Please design the ring that cushions the end of an air cylinder's outward stroke. A flat 38 mm aluminium disc on a 16 mm rod strikes it. The moving mass is 2.16 kg at 500 mm/s, with 1,257 N of air still pushing.

The ring sits in a recess 30 mm across and 2 mm deep, with an undercut at the floor 31.4 mm across and 1.1 mm wide. From the recess floor, the struck face must be at 3 mm. It has to stay in place by itself and go in by hand.

For the return stroke, air arrives outside the ring and must reach the disc's face inside it while the two are still touching. Greased air, −10 to 60 °C. Quantity: 3,000 a year.

The blow is 0.27 J of motion plus 1.26 J from the air over 1 mm of squeeze. That calls for a tough elastomer, so I use urethane of 95 Shore A, moulded.

The ring is 22 mm inside and 30 mm outside, well clear of the rod. It is 3 mm thick, so 1 mm stands out of the recess. A flange 31.2 mm across and 1 mm thick snaps into the undercut, and no glue is needed.

Four notches, 3 mm wide and 0.8 mm deep, cross the struck face and let air through. They leave about 280 mm² of contact, or 4.5 MPa under the steady 1,257 N. Three degrees of draft release the ring from the mould.

If it squeezes a full 1 mm, metal meets metal, so the energy limit must be tested.

The model, in CadQuery:

```python
"""Front bumper."""

from math import radians, tan
import cadquery as cq

FRONT_BUMPER = (22, 30)  # bore, outside
BUMPER_T = 3
BUMPER_BARB = 0.6
BUMPER_BARB_T = 1
BUMPER_DRAFT = 3
BUMPER_NOTCH = (3, 0.8)  # width, depth: air reaches the whole piston face at the stroke's end
BUMPER_NOTCHES = 4


def half_section(points):
    """The face to revolve about z, from (diameter, depth) corners."""
    return cq.Workplane("XZ").polyline([(d / 2, -depth) for d, depth in points]).close()


def bumper_ring(bore_d, outer_d):
    """Stands on its barbed flange at z = 0, with the face that is struck toward +z."""
    lean = 2 * tan(radians(BUMPER_DRAFT))
    barb_d = outer_d + 2 * BUMPER_BARB
    ring = half_section([(bore_d, 0), (barb_d, 0), (barb_d, -BUMPER_BARB_T), (outer_d, -BUMPER_BARB_T),
                         (outer_d - lean * (BUMPER_T - BUMPER_BARB_T), -BUMPER_T),
                         (bore_d - lean * BUMPER_T, -BUMPER_T)]).revolve(360, (0, 0), (0, 1))
    notches = (
        cq.Workplane("XY", origin=(0, 0, BUMPER_T - BUMPER_NOTCH[1]))
        .polarArray(outer_d / 2, 45, 360, BUMPER_NOTCHES)
        .rect(outer_d / 2, BUMPER_NOTCH[0])
        .extrude(2 * BUMPER_NOTCH[1])
    )
    return ring.cut(notches)


result = bumper_ring(*FRONT_BUMPER)
```
